A small indoor robot stands partly on swivelling casters. This part is the upright pivot that joins a caster's fork to the chassis. Heights count from the fork's top face.

- The fork's aluminium crown runs from -10 to 0, with an 8.0 mm bore. The stem must turn with it.
- The wheel's top passes at -13.
- Two fixed polymer bushes of 8 mm bore reach from 1 to 9 and from 16 to 24. A shim ring, 14 x 8 x 1 mm, lies under the lower bush and another goes over the upper one.
- A cover lies at 29.
- Up and down play: 0.1 to 0.3 mm.
- Worst load: 90 N upward and 90 N level, both at the wheel's axle, 33 mm below the datum and 8 mm behind the pivot.
- The fork must stay on when the robot is lifted.
- Indoor use, greased; 10 a year.

The bores fix the diameter at 8 mm, so the bending load only has to be checked. At the lower bush's edge it is 90 x 34 + 90 x 8 = 3,780 N mm, which gives 76 MPa in a 7.96 mm shank. Free-cutting steel carries that easily, and every feature is round, so the stem is turned from bar.

From below, a 12 mm head, 1.5 mm thick, holds the fork up when the robot is lifted and leaves 1.5 mm over the wheel. Next comes a knurled seat, 8.05 mm across and 10 mm long, pressed into the 8.0 mm bore so that stem and fork turn together.

The 7.96 mm shank runs 25.2 mm to a groove, 6 mm across and 0.75 mm wide, for a retaining clip. That length spans both shims and both bushes, plus 0.2 mm of play. The groove lies above both bushes, where there is no bending. The stem ends at 27.45 mm, under the cover.

The model, in CadQuery:

```python
"""Caster stem, head down: z = 0 is the head's underside, 11.5 mm below the fork's top face.

FORK_TOP and TOWER_TOP, the seat of the upper bush's flange, are heights above the floor.
"""

import cadquery as cq

LEAD_IN = 0.3
CASTER_BUSH = (8, 10, 7, 15, 1)
FORK_TOP = 53
FORK_T = 10
SHIM, STEM_PLAY = (14, 8, 1), 0.2  # the thrust rings
TOWER_TOP = 76
STEM_STEPS = ((12, 1.5), (8.05, FORK_T), (7.96, TOWER_TOP + CASTER_BUSH[4] + STEM_PLAY + SHIM[2] - FORK_TOP), (6, 0.75), (7.96, 1.5))  # diameter and length, from the head up


def length(steps, count=None):
    return sum(size for _, size in steps[:count])


outline = [(d / 2, length(STEM_STEPS, k + end)) for k, (d, _) in enumerate(STEM_STEPS) for end in (0, 1)]
shaft = (
    cq.Workplane("XZ")
    .polyline([(0, 0), *outline, (0, length(STEM_STEPS))])
    .close()
    .revolve(360, (0, 0, 0), (0, 1, 0))
    .faces("<Z or >Z")
    .edges()
    .chamfer(LEAD_IN)
)

result = shaft
```
